Design the fixed half of a kart transmission's driven pulley. Take the flat middle of its belt face as datum.

It sits on a steel post of 29.9 mm diameter, against a 72 mm flange behind it. The belt's flank leans back 2.5° from square to the axis, and its cords run at radii from 49.2 to 72 mm; the face must support them all the way. When the pulley is shut, the moving half's hub, 41 mm across, rests on the flat middle.

A drive chain runs behind the sheave, and its nearest edge is 7 mm behind the datum. The belt squeezes the face with up to 1,280 N on one side of the axis, and half of 43 N·m passes through. Rubber dust and splashes reach it. Quantity: 50,000 a year.

The squeeze acts on one side only and tries to tip the rim, so I use 3 mm S355 rather than thinner mild sheet. The dish is drawn, and pierced after forming so that the hole stays true. It is zinc plated only once it is welded to its post, as zinc in the seam would make pores and harmful fume; the welds run right round the flange and the hole, so that no plating acid creeps in between.

The middle is flat to 42 mm radius, which covers the flange and the moving hub's landing. From there the face leans back 2.5° to a 152.4 mm rim, with a 20 mm blend at the bend.

The rim's corner is restruck to a 4 mm outside radius, so the straight face reaches 72.4 mm, just past the cords. A 6 mm corner would end it at about 70.5 mm and leave them unsupported.

A turned-back lip stiffens the edge. It ends 6 mm behind the datum, 1 mm clear of the chain. The 30.1 mm hole locates the dish on its post for welding.

The model, in FreeCAD:

```python
"""Driven fixed sheave."""

from math import cos, pi, radians, sin, tan
import FreeCAD as App
import Part
from FreeCAD import Vector

corner, hole_play = 4, 0.2  # the rim's outside radius, and the hole's play on the post
stout = 3  # sheet thickness
slope = radians(2.5)
flat = tan(slope)
driven_r = 76.2
driven_flat = 42
journal_d = 29.9

hole = journal_d + hole_play
flat_r = driven_flat
rim = driven_r
lip = 4.5
bend = 20  # between the flat and the cone

edge = -(rim - flat_r) * flat

# centres of the two bends, each shared by the outer and the inner face
bend_x, bend_z = flat_r - bend * tan(slope / 2), -bend
corner_x = rim - corner
corner_z = -(corner_x - flat_r) * flat - corner / cos(slope)


def on_bend(x, z, radius, angle):
    """The point of a bend about (x, z), at an angle from the vertical."""
    return Vector(x + radius * sin(angle), 0, z + radius * cos(angle))


def on_cone(x, z, radius):
    """The point where a bend about (x, z) meets the cone."""
    return on_bend(x, z, radius, slope)


flat_mid = slope / 2
corner_mid = (slope + pi / 2) / 2

top_hole = Vector(hole / 2, 0, 0)
top_flat = Vector(bend_x, 0, 0)
top_cone = on_cone(bend_x, bend_z, bend)
top_corner = on_cone(corner_x, corner_z, corner)
outer_rim = Vector(rim, 0, corner_z)
outer_lip = Vector(rim, 0, edge - lip)
inner_lip = Vector(rim - stout, 0, edge - lip)
inner_rim = Vector(rim - stout, 0, corner_z)
under_corner = on_cone(corner_x, corner_z, corner - stout)
under_cone = on_cone(bend_x, bend_z, bend - stout)
under_flat = Vector(bend_x, 0, -stout)
under_hole = Vector(hole / 2, 0, -stout)

profile = [
    Part.LineSegment(top_hole, top_flat),
    Part.Arc(top_flat, on_bend(bend_x, bend_z, bend, flat_mid), top_cone),
    Part.LineSegment(top_cone, top_corner),
    Part.Arc(top_corner, on_bend(corner_x, corner_z, corner, corner_mid), outer_rim),
    Part.LineSegment(outer_rim, outer_lip),
    Part.LineSegment(outer_lip, inner_lip),
    Part.LineSegment(inner_lip, inner_rim),
    Part.Arc(inner_rim, on_bend(corner_x, corner_z, corner - stout, corner_mid), under_corner),
    Part.LineSegment(under_corner, under_cone),
    Part.Arc(under_cone, on_bend(bend_x, bend_z, bend - stout, flat_mid), under_flat),
    Part.LineSegment(under_flat, under_hole),
    Part.LineSegment(under_hole, top_hole),
]

wire = Part.Wire([curve.toShape() for curve in profile])
result = Part.Face(wire).revolve(Vector(0, 0, 0), Vector(0, 0, 1), 360)
Part.show(result)
```
